Suction of 11.8 kPa pulls the flat roof of a moulded HDPE waste-water tank inward, and two props between floor and roof are to stop it. The inner faces are 214 mm apart, and each prop answers for a patch of about 0.04 m², or 470 N, for hours at a time. It has to go in through an opening of 220 × 230 mm in the roof, stand in dirty water with detergent, and neither trap dirt nor come loose when the empty tank is tipped. Two to a tank, 600 a year.

A prop that can't come loose is best welded in, and only the tank's own plastic welds to it. So I take HDPE pipe, sawn to 214 mm, and weld both ends with hot air through the opening.

Pipe of 32 mm with a 3 mm wall has 273 mm² of section, so 470 N gives 1.7 MPa. Polyethylene creeps, so I check buckling with a long-term modulus of only 200 MPa: π² × 200 × 29,000 / 214² = 1,250 N, more than twice the load, even with the ends taken as hinged.

The round outside has no ledges for dirt and rinses clean. The ring-shaped ends give a weld bead about 100 mm long at floor and roof. No tool is needed, only a length stop on the saw.

The part in CadQuery (millimetres):

```python
"""Tank post. Pipe, welded in by hot air through the mouth."""

import cadquery as cq

BASE_Z1 = 390
TANK_WALL = 6
TANK_Z0 = BASE_Z1
TANK_Z1 = 616
TANK_POST = (32, 3)

TANK_POST_L = TANK_Z1 - TANK_Z0 - 2 * TANK_WALL

r, wall = TANK_POST[0] / 2, TANK_POST[1]
post = cq.Workplane("XY").circle(r).circle(r - wall).extrude(TANK_POST_L)

result = post
```
